Accessory wires can leave a circuit breaker through an opening in each side of its cover. Until an accessory is fitted, something has to close that opening, and the installer must be able to take it out.

- Opening: 14 mm wide and 12.5 mm high, open at the top.
- Grooves down both sides: 17.5 mm across and 1.45 mm wide at the top, narrowing to 17.2 and 1.2 mm at the foot.
- A hinged lid closes down to the top edge of the opening, 12.5 mm above the groove's foot.
- Outside runs a wire channel 15 mm wide; leave its sides free.
- Only finger pressure acts on the part. It sits near live parts, at -25 to 70 °C.
- Two per breaker, 400,000 a year.

The opening needs a plate that slides in from above and is shut in by the lid, with no fastener. It is injection moulded flat in flame-retardant polycarbonate, which suits a thin cover that gets pressed by fingers near live parts.

The plate is 17 mm wide and 1 mm thick. At the foot of the grooves, where they are tightest, this leaves about 0.2 mm of play both ways, so it slides by hand. It laps the 14 mm opening by 1.5 mm on each side. Its height of 12.4 mm keeps it 0.1 mm below the top edge, so the lid can close.

A field 12 mm wide stands 0.6 mm proud on the outside. It makes the middle 1.6 mm thick and about four times as stiff as the plain plate (1.6³ = 4.1), while the edges stay thin enough for the grooves. It leaves 1.5 mm free on each side of the wire channel. Its top 2.5 mm is ramped.

The model, in CadQuery:

```python
"""Side blank."""

import cadquery as cq

TOP = 56
BLANK = 17
BLANK_FIELD = 12
BLANK_Z = 43.5

height = TOP - BLANK_Z - 0.1
blank = cq.Workplane("XY").box(BLANK, 1, height, centered=(True, True, False))

# raised field, ramped at the top
field = (
    cq.Workplane("YZ")
    .polyline([(0, 0), (0, height), (-0.5, height), (-1.1, height - 2.5), (-1.1, 0)])
    .close()
    .extrude(BLANK_FIELD / 2, both=True)
)

result = blank.union(field)
```
